- Guides a vertical column that carries a robot's upper body, where it leaves the cabinet.
- Column: anodised aluminium, 85 mm diameter. It slides 200 mm at up to 100 mm/s and turns up to 150° each way at 90°/s.
- Datum: top face of the cabinet plate, z = 0. The plate has a 92 mm hole for the column.
- Housing: an aluminium guide stands on the plate, with a 97 mm bore from z = 0 to 86. Above that, a lip narrows it to 87 mm.
- Side load: up to 800 N, from two stretched arms with the column raised.
- A load deck lies just in front, so no grease may run out.
- Quantity: 50 a year.

Sliding and turning without grease against anodised aluminium calls for a plastic bearing. Acetal runs dry, and machines cleanly from tube; 50 a year suits turning.

The outside is 97.08 mm, a light press in the 97 mm bore. The bush is 86 mm long, so it is caught between the cabinet plate and the guide's lip and cannot creep out even if the press relaxes.

Only the top 40 mm runs on the column, with a bore of 85.4 mm. Pressure there is 800 / (85 × 40) = 0.24 MPa, which is low for acetal. The 0.4 mm of play leaves room for the bore to close up a little from the press and from warmth.

Below, the bore opens to 88 mm through a short cone. That keeps the bearing at the top, farthest from the column's foot, where the same moment gives the least side force.

The part in CadQuery (millimetres):

```python
"""Guide bush, drawn at its height in the robot: the cabinet plate's top face, z = 0 in the brief, is at z = 812 here."""

import cadquery as cq

NYLON_PRESS = 0.08
CABINET_TOP = 812
COLUMN_D = 85
GUIDE_TOP = 913

BUSH_D = 97
BUSH_L = 40
BUSH_TOP = GUIDE_TOP - 15

inner = (COLUMN_D + 0.4) / 2
relief = COLUMN_D / 2 + 1.5
outer = (BUSH_D + NYLON_PRESS) / 2
lead = 1

GUIDE_BUSH = [
    (relief, BUSH_TOP - BUSH_L - 3),
    (relief, CABINET_TOP),
    (outer - lead, CABINET_TOP),
    (outer, CABINET_TOP + lead),
    (outer, BUSH_TOP - lead),
    (outer - lead, BUSH_TOP),
    (inner + lead, BUSH_TOP),
    (inner, BUSH_TOP - lead),
    (inner, BUSH_TOP - BUSH_L),
]

result = cq.Workplane("XZ").polyline(GUIDE_BUSH).close().revolve(360, (0, 0, 0), (0, 1, 0))
```
